This gear drives an upright work spindle at up to 560 rpm, in an oil bath. Measure downward from the spindle's shoulder.

- Shaft: 50 mm, with a 14 × 9 × 20 key centred at 19 mm. A lock nut bears at 39 mm.
- Shaft seal 75 × 95 × 10 from 1 to 11 mm, already in its housing; this part is pushed up into it and runs in it. The housing is 108 mm outside and ends at 12 mm.
- Pinion: module 0.8, 47 teeth, 20°, from 14 to 39 mm, on a centre distance of 119.2 mm. Its motor peaks at 9.6 N m.
- Two brake pads, 22.5 mm across, press on the underside at 75 mm radius with 400 N each.
- A loose damping ring, 179.7 outside, 110 bore, 14 high, lies on a 1 mm liner in the top side.

It must come off the shaft for service. Forty a year.

The centre distance fixes the teeth: 2 · 119.2/0.8 − 47 = 251. Both numbers are prime, so every tooth meets every other and wear spreads evenly. The peak tooth force is 9.6/0.0188 = 511 N, or 26 MPa over width times module, which is light.

Teeth, seal track and brake track all rub, so I use 16MnCr5: turned, broached, hobbed and case-hardened. Teeth, bore, seal track and brake face are then ground: a 200 mm disc can move by a tenth in hardening, and the teeth are thinned by only 0.03 mm for backlash.

A 75 mm hub rises 14 mm above the toothed disc to the shoulder and carries the seal. Its top end tapers 1.5 mm over 3 to lead the lip on. Over the keyway 8.7 mm of hub remain.

The ring's recess runs from 108 to 180 mm and is 15 deep. It leaves a 10 mm floor above the pads and a 9.4 mm rim under the teeth. Two holes at 46 mm radius, between hub and recess, are drilled 6.8 mm and tapped M8 right through for a puller. Plain holes would give it no hold: the seal's housing stands only 2 mm above the disc, and even a thin M6 nut is 3.2 mm high. The threads are cut before case-hardening and coated against carbon, so that they stay soft. The puller's screws go in 20 mm at most, clear of the seal.

CAD program (FreeCAD, mm):

```python
"""Drive gear. z points up along the spindle's axis; the spindle's shoulder lies at z = -366."""

import math
import FreeCAD as App
import Part
from FreeCAD import Vector

TAP_DRILL = {8: 6.8}
KEYWAY_ROOT = 0.5
B7012_WIDE = 18
LOWER_BEARING = -312
DRIVE_GEAR_Z = (-405, -380)
DRIVE_MODULE, DRIVE_TEETH = 0.8, (251, 47)
DAMPER = (108, 180, 15)
PULLER_HOLES = ((46, 0), (-46, 0))
HUB_SEAL = (75, 95, 10)


def size(span):
    return span[1] - span[0]


def polar(r, angle, z):
    return Vector(r * math.cos(math.radians(angle)), r * math.sin(math.radians(angle)), z)


def turned(profile):
    """A section of (radius, z) turned about z."""
    points = [Vector(r, 0, z) for r, z in profile]
    face = Part.Face(Part.makePolygon(points + points[:1]))
    return face.revolve(Vector(0, 0, 0), Vector(0, 0, 1), 360)


def teeth(module, count, backlash, z, turn=0, pressure=20):
    """The outline of an involute gear; the first tooth points along x, turned by turn."""
    pitch_r = module * count / 2
    base, tip, root = pitch_r * math.cos(math.radians(pressure)), pitch_r + module, pitch_r - 1.25 * module

    def involute(r):
        a = math.acos(min(base / r, 1))
        return math.tan(a) - a

    def half(r):
        return math.degrees((math.pi * module / 2 - backlash) / (2 * pitch_r) + involute(pitch_r) - involute(r))

    edges = []
    for k in range(count):
        at = turn + 360 * k / count
        after = turn + 360 * (k + 1) / count
        rising = [polar(r, at - half(r), z) for r in (root, pitch_r, tip)]
        falling = [polar(r, at + half(r), z) for r in (tip, pitch_r, root)]
        edges.append(Part.Arc(*rising).toShape())
        edges.append(Part.makeLine(rising[-1], falling[0]))
        edges.append(Part.Arc(*falling).toShape())
        edges.append(Part.makeLine(falling[-1], polar(root, after - half(root), z)))
    return Part.Face(Part.Wire(edges))


def keyway(d, wide, deep, span, root=KEYWAY_ROOT):
    slot = Part.makeBox(wide, d / 2 + deep, size(span), Vector(-wide / 2, 0, span[0]))
    corners = [e for e in slot.Edges if e.BoundBox.ZLength > size(span) / 2 and e.CenterOfMass.y > d / 2]
    return slot.makeFillet(root, corners)


def seat_bore(d, span, lead=0.5):
    """A bore along z with a lead-in at each end."""
    low, top = span
    return turned([(0, low), (d / 2 + lead, low), (d / 2, low + lead), (d / 2, top - lead), (d / 2 + lead, top), (0, top)])


GEAR_SHOULDER, GEAR_KEY = LOWER_BEARING - 2 * B7012_WIDE - 18, (14, 9, 20)
DAMPER_FLOOR = DRIVE_GEAR_Z[1] - DAMPER[2]

span = (DRIVE_GEAR_Z[0], GEAR_SHOULDER)
gear = teeth(DRIVE_MODULE, DRIVE_TEETH[0], 0.03, DRIVE_GEAR_Z[0]).extrude(Vector(0, 0, size(DRIVE_GEAR_Z)))
hub = turned([(0, span[0]), (HUB_SEAL[0] / 2, span[0]), (HUB_SEAL[0] / 2, span[1] - 3), (HUB_SEAL[0] / 2 - 1.5, span[1]), (0, span[1])])  # the seal is led onto the hub
gear = gear.fuse(hub).removeSplitter()

inner, outer = [d / 2 for d in DAMPER[:2]]
gear = gear.cut(turned([(inner, DAMPER_FLOOR), (outer, DAMPER_FLOOR), (outer, DRIVE_GEAR_Z[1]), (inner, DRIVE_GEAR_Z[1])]))
for x, y in PULLER_HOLES:
    gear = gear.cut(Part.makeCylinder(TAP_DRILL[8] / 2, size(DRIVE_GEAR_Z), Vector(x, y, DRIVE_GEAR_Z[0])))  # tapped M8 right through, threads kept soft
gear = gear.cut(seat_bore(50.01, span, lead=1))
gear = gear.cut(keyway(50, GEAR_KEY[0], 3.8, span))

result = gear
Part.show(result)
```
